To damp the swing of a prosthetic knee, this part rubs on a dry, hardened steel axle of 9.97 mm that turns back and forth by up to 127 degrees. It slides in an 8.25 mm bore square to the axle, and is pressed by a stack of fifteen disc springs, 8 mm outside and 3.2 inside, 8.5 mm high when free and 7.5 when flat. The stack needs guiding from within. Behind it a flat-ended screw with 0.75 mm pitch sets the force: normally 90 N for about 0.14 N m of friction, and 990 N after one full turn from zero. The springs must never be pressed flat. Temperatures run from -10 to 60 °C, and 2,000 pieces are needed yearly.

From 90 N at 5 mm radius, 0.14 N m needs a friction of 0.3. Cotton phenolic laminate gives that on dry steel, and it doesn't creep under the springs as a soft plastic would, so the setting holds. It is turned from rod, then a saddle is milled to the axle's radius.

The body is 8.1 mm across, free in its bore. The saddle bears on about 48 mm², so the pressure is 1.9 MPa as normally set and 21 MPa after one full turn. It also keeps the shoe from turning. Over the axle's crown 2.2 mm of material remain.

A 3.1 mm pin centres the disc springs from within. It is 7.75 mm long, against 8.5 mm for the free stack: after 0.75 mm, one turn of the screw, the screw meets the pin. The stack is then still 0.25 mm short of flat. The pin marks this limit but can't hold it: its tip, 2.3 mm across, crushes at about 0.6 kN, so 1 to 2 N m more on the screw would press the springs flat and overload the saddle. The setting instructions therefore limit the screw to one turn from where it first touches the stack. The screw's nylon patch hides that touch from the key, so the knee is swung by hand while the screw is turned in, until the axle begins to drag. At 90 N, where the drag is 0.14 N m, the screw is already 0.09 of a turn past the touch, so the instructions allow at most 0.9 of a turn more. Wear only lowers the friction, and the screw takes it up.

The model, in CadQuery:

```python
"""Friction shoe. Rides on axle A, which lies along x through the origin; its pin guides the disc springs, and meets the screw before they lie flat."""

import cadquery as cq

AXLE_D = 9.97
LEAD_IN = 0.4
SHOE_D, SHOE_T, SHOE_LIP, SHOE_PIN_D, SHOE_PIN_L = 8.1, 2.2, 3.6, 3.1, 7.75  # the pin marks the screw's limit but can't hold it: the setting instructions allow one turn from first touch
DISCS_AT = AXLE_D / 2 + SHOE_T
FAR = 60  # length of cuts that run right out of a piece

r, pin, tip = SHOE_D / 2, SHOE_PIN_D / 2, DISCS_AT + SHOE_PIN_L
axle = cq.Workplane("YZ").circle(AXLE_D / 2).extrude(FAR / 2, both=True)
shoe = (
    cq.Workplane("XZ")
    .polyline([(0, SHOE_LIP), (r, SHOE_LIP), (r, DISCS_AT), (pin, DISCS_AT), (pin, tip - LEAD_IN), (pin - LEAD_IN, tip), (0, tip)])
    .close()
    .revolve(360, (0, 0), (0, 1))
    .cut(axle)
)

result = shoe
```
